The battery deck of a drone is a 2 mm laminate plate, 236 mm long, that needs a stiffer edge on either side; 100 a year, outdoors. From the middle of the line through its two edge posts, x outward and y along the edge, M4 screws go down into the posts at (0, ±102) and into an antenna mast's bracket at (1, ±7). The deck ends at x = 7, battery straps pass through slots that reach x = -10, and a lug of the bracket rises beside the edge from x = 10.4, within y = ±11. In a full-thrust climb the batteries press on each edge with 44 N.

A flat strip on top of the deck, under the same screws, stiffens the edge without any new fixing. It is cut by laser from 3 mm 6061 and tumbled.

The strip runs the full 236 mm. Along the middle it spans x = -8 to 9, which stays 2 mm clear of the strap slots and 1.4 mm clear of the bracket's lug. At both ends it widens to x = 22.

If the bracket gave no support and the strip carried the 44 N alone between the posts, the worst place would be the 8 mm hole at y = 40. There the moment is 950 N mm on 9 × 3²/6 = 13.5 mm³, or 70 MPa, which 6061 takes easily.

The strip has eight such 8 mm holes, six along the middle line and one in each wide end. All corners are rounded to 4 mm, since hands and straps pass them.

The model, in build123d:

```python
"""Deck rail."""

from build123d import *

CLEAR = {2.2: 2.5, 2.5: 2.9, 2.9: 3.4, 3: 3.4, 4: 4.5, 5: 5.5}      # clearance holes
DECK_L = 236
DECK_POST_X = 193
DECK_POST_Y = 102
DECK_RAIL_XS, DECK_RAIL_T, DECK_EAR_L = (185, 202, 215), 3, 26
DECK_RAIL_HOLE_YS = (-80, -60, -40, 40, 60, 80)
FORK_SCREW = (194, 7)

inner, outer, ear = DECK_RAIL_XS
end = DECK_L / 2
half = [(inner, end), (ear, end), (ear, end - DECK_EAR_L), (outer, end - DECK_EAR_L - 13)]
with BuildPart() as strip:
    with BuildSketch() as plan:
        Polygon(*[(x - DECK_POST_X, y) for x, y in half + [(x, -y) for x, y in reversed(half)]], align=None)
        fillet(plan.vertices(), 4)
    extrude(amount=DECK_RAIL_T, dir=(0, 0, 1))
    with Locations([(0, -DECK_POST_Y), (0, DECK_POST_Y)] + [(FORK_SCREW[0] - DECK_POST_X, y) for y in (-FORK_SCREW[1], FORK_SCREW[1])]):
        Hole(CLEAR[4] / 2)
    with Locations([(0, y) for y in DECK_RAIL_HOLE_YS] + [(ear - 8 - DECK_POST_X, y) for y in (-DECK_POST_Y - 5, DECK_POST_Y + 5)]):
        Hole(4)

result = strip.part
```
